- Purpose: hold a small diaphragm pump against an upright wall inside an appliance.
- Datum: the pump's axis.
- Pump: round body 27 in diameter, 60 long, 70 g. It rests on two ledges on the wall side.
- Fixing points: two posts, 6 in diameter, 20 to each side of the axis, for 2.9 tapping screws. Their faces lie 0.2 short of the plane through the axis, toward the wall.
- Along the pump, 18 is free to one side of the fixing line and 12 to the other, where the pump's lead comes out of the body, facing away from the wall.
- Loads: the pump's weight, its vibration and the tug of a soft hose; a few newtons.
- Damp air, room temperature.
- 100,000 a year.

The pump must be clamped, not just enclosed, or it will rattle. The arch has the pump's own 27 mm bore and its feet lie on the plane of the axis. The posts stop 0.2 mm short of that plane, so tightening the screws pulls the arch onto the body and the body onto its ledges.

A few newtons allow a light strap. The arch and feet are 2.2 mm thick and 12 mm wide at the foot. The feet are 49 mm long overall, with 3.2 mm holes at ±20 mm, which keeps the screw heads about 1.7 mm clear of the arch.

Injection-moulded ABS is sufficient at room temperature. The sides lean in by 4° toward the crown, so the two mould halves can shut on them and the part leaves the mould without slides.

The model, in build123d:

```python
"""Pump saddle. Over a pump that lies along y, with its axis on z = 0."""

from build123d import *

DRAFT, SHUT_OFF = 0.6, 4  # lean of walls, and of edges along which the mould's halves shut on each other
SCREW_HOLES = {2.2: (1.7, 2.5, 5), 2.9: (2.3, 3.2, 6), 3.5: (2.8, 3.9, 7.2)}  # tapping screw: pilot, clearance, boss
WALL = 2.2
PUMP_D = 27
SADDLE_EAR = 20
ADD, CUT, KEEP = Mode.ADD, Mode.SUBTRACT, Mode.INTERSECT


def both(*spots):
    """The spots and their mirror images across x = 0."""
    return [(side * x, *rest) for x, *rest in spots for side in (1, -1)]


def poly(*corners, r=0):
    face = Face(Wire.make_polygon(corners))
    face = -face if face.normal_at().Z < 0 else face
    return face.fillet_2d(r, face.vertices()) if r else face


def rect(x0, x1, y0, y1, r=0):
    (x0, x1), (y0, y1) = sorted((x0, x1)), sorted((y0, y1))
    return poly((x0, y0), (x1, y0), (x1, y1), (x0, y1), r=r)


def disc(d, at=(0, 0)):
    return Face(Wire.make_circle(d / 2, Plane((*at, 0))))


def height(z, on):
    """Heights over Plane.XZ are given as y."""
    return -z if on == Plane.XZ else z


def prisms(sketches, z0, z1, lean=DRAFT, on=Plane.XY):
    """Sketches drawn at height z0 over a plane and carried to z1; they narrow by the lean on the way (widen, if it is negative)."""
    solids, z0, z1 = [], height(z0, on), height(z1, on)
    for face in (f for s in (sketches if isinstance(sketches, list) else [sketches]) for f in s.faces()):
        solid = Solid.extrude(face.moved(Pos(0, 0, z0)), (0, 0, z1 - z0))
        if lean:
            walls = [f for f in solid.faces() if abs(f.normal_at().Z) < 0.5]
            solid = solid.draft(walls, Plane((0, 0, z0), z_dir=(0, 0, z1 - z0)), lean)
        solids.append(solid.moved(on.location))
    return solids


def pad(sketches, z0, z1, lean=DRAFT, on=Plane.XY, mode=ADD):
    add(prisms(sketches, z0, z1, lean, on), mode=mode)


def posts(spots, d, z0, z1, lean=DRAFT, on=Plane.XY, mode=ADD):
    pad([disc(d, spot) for spot in spots], z0, z1, lean, on, mode)


def holes(spots, d, z0, z1, lean=0, on=Plane.XY):
    posts(spots, d, z0, z1, lean, on, CUT)


def clear(spots, screw, z0, z1, on=Plane.XY):
    holes(spots, SCREW_HOLES[screw][1], z0, z1, 0, on)


def saddle_bound():
    return prisms(rect(-SADDLE_EAR - 4.5, SADDLE_EAR + 4.5, -6, 6, 3), 0, 20, SHUT_OFF)[0]


with BuildPart() as part:
    pad(disc(PUMP_D + 4.4) & rect(-20, 20, 0, 20), -8, 8, 0, Plane.XZ)
    pad(rect(-SADDLE_EAR - 5, SADDLE_EAR + 5, -8, 8), 0, WALL, 0)
    add(saddle_bound(), mode=KEEP)
    holes([(0, 0)], PUMP_D, -8, 8, on=Plane.XZ)
    clear(both((SADDLE_EAR, 0)), 2.9, 0, WALL)

result = part.part
```
